- Leads 5 W from under a motor drive board to the housing of a robot joint, with less than 16 K between the two ends.
- Datum: the joint's axis (x = 0, y = 0) and the top of two housing lugs (z = 0).
- Lugs: M3 threads at x = ±11, y = 48.5 mm, each lug 9 mm wide. The housing's wall is at 55 mm radius.
- Board: underside at z = 3.5 mm. Towards the lugs it ends in a flat at y = 44 mm, so the heads of the M3 screws stand beyond its edge. A soft thermal pad of 36 x 12 mm, centred on x = 3.5, y = 20, works at 1.5 mm thick.
- A motor plug's pins stick down from the board within x = 2 to 10, y = 28 to 42 mm, and are live.
- Turning parts: a boss of 11.5 mm radius round the axis, and a flange of 27 mm radius whose top is at z = −0.7 mm.
- A hexagonal post, 5.5 mm across flats, stands at x = 19.5, y = 33.8.
- 6,000 a year.

Pad and lugs leave exactly 2 mm of height, so this is a flat 2 mm sheet. I choose aluminium 1050-H14 because nearly pure aluminium conducts better than the stronger alloys and the plate carries only the soft pad's push. One outline and three openings at 6,000 a year suit a stamping die; tumbling takes off the burrs.

The plate is 31 mm wide and runs from y = 13 to 52.5 mm. That keeps it 1.5 mm from the turning boss. At the pad it widens to x = 22.5 mm to cover it all, then steps back to 15.5 mm to pass the post.

The live pins stand in a window of 10 x 17 mm. It leaves 21 mm of width, or 42 mm² of metal. At 220 W/mK, 17 mm beside the window and 11.5 mm of full width give about 2.7 K/W, so 5 W costs 13.5 K.

The model, in FreeCAD:

```python
"""Heat plate. Leads the heat from under a large board's bridge and shunts to the housing. The motor plug's pins stand in its window"""

import FreeCAD as App
import Part
from FreeCAD import Vector

CLEAR = {2: 2.4, 2.5: 2.9, 3: 3.4, 4: 4.5, 6: 6.6, 8: 9}
HEAT_SHEET, HEAT_WIDTH, HEAT_FROM, HEAT_TO, HEAT_TOE, HEAT_CORNER = 2, 31, 13, 52.5, (22.5, 27), 3
HEAT_HOLES = [(11, 48.5), (-11, 48.5)]
HEAT_WINDOW = (10, 17)
HEAT_WINDOW_AT = (6, 35)


def drill(shape, places, d, depth):
    return shape.cut([Part.makeCylinder(d / 2, depth, place, Vector(0, 0, -1)) for place in places])


def round_corners(shape, radius):
    return shape.makeFillet(radius, [e for e in shape.Edges if e.BoundBox.ZLength > HEAT_SHEET / 2])


def heat_screws(z):
    return [Vector(x, y, z) for x, y in HEAT_HOLES]


def heat_plate_outline():
    side, (toe, instep) = HEAT_WIDTH / 2, HEAT_TOE
    return [(-side, HEAT_FROM), (toe, HEAT_FROM), (toe, instep), (side, instep), (side, HEAT_TO), (-side, HEAT_TO)]


points = [Vector(x, y, 0) for x, y in heat_plate_outline()]
blank = Part.Face(Part.makePolygon(points + points[:1]))
plate = round_corners(blank.extrude(Vector(0, 0, HEAT_SHEET)), HEAT_CORNER)

(width, length), (x, y) = HEAT_WINDOW, HEAT_WINDOW_AT
window = Part.makeBox(width, length, HEAT_SHEET, Vector(x - width / 2, y - length / 2, 0))
plate = plate.cut(round_corners(window, HEAT_SHEET))
plate = drill(plate, heat_screws(HEAT_SHEET), CLEAR[3], HEAT_SHEET)

result = plate
Part.show(result)
```
